A robot's arm is a square aluminium tube, 12 mm outside and 8 mm inside, and its end is bolted into a fork by two M4 bolts, 9 and 29 mm from the tube's end. The bolts carry a 160 N test pull and are tightened hard, and the hand beyond them can be refitted a quarter turn round, so the tube is drilled 4.1 mm from both pairs of sides; design what keeps the tube's end from being crushed, six a year, for outdoor use.

Tightening a bolt across a hollow tube pulls its walls in, and then the joint works loose. A solid core stops that.

I make it of 6061-T6, the same metal as is usual for such tube, so the two expand alike and don't corrode each other. It is a milled bar 7.8 mm square, which leaves 0.1 mm a side in the 8 mm bore for glue.

At 38 mm long it starts flush with the tube's end and reaches 9 mm past the inner bolt, as much as the outer bolt has before it. Both bolts are then backed alike.

The holes are 4.1 mm, a close fit on M4, and cross at both places, so either position of the hand finds them open. The test pull is only 80 N a bolt; what really loads the core is the clamp, about 3 kN from an M4 tightened hard. Even if only 2 mm of metal on each side of the crossing hole took it, that is 2 x 2 x 7.8 = 31 mm² at 96 MPa, against a yield of about 240 MPa, so the crossed holes cost nothing that matters.

The part in CadQuery (millimetres):

```python
"""Wrist plug."""

import cadquery as cq

FITTED_M4 = 4.1
TUBE = 12
WALL = 2
WRIST_HOLES = (455, 475)
TUBE_END_S = 484
PLUG, WRIST_PLUG_L = TUBE - 2 * WALL - 0.2, 38


def wrist_holes(body, start):
    """Both ways, so that a hand can be turned by a quarter."""
    points = [(0, s - start) for s in WRIST_HOLES]
    for side in (">X", ">Y"):
        body = body.faces(side).workplane(origin=(0, 0, 0)).pushPoints(points).hole(FITTED_M4)
    return body


plug = cq.Workplane("XY").rect(PLUG, PLUG).extrude(-WRIST_PLUG_L)
plug = wrist_holes(plug, TUBE_END_S)

result = plug
```
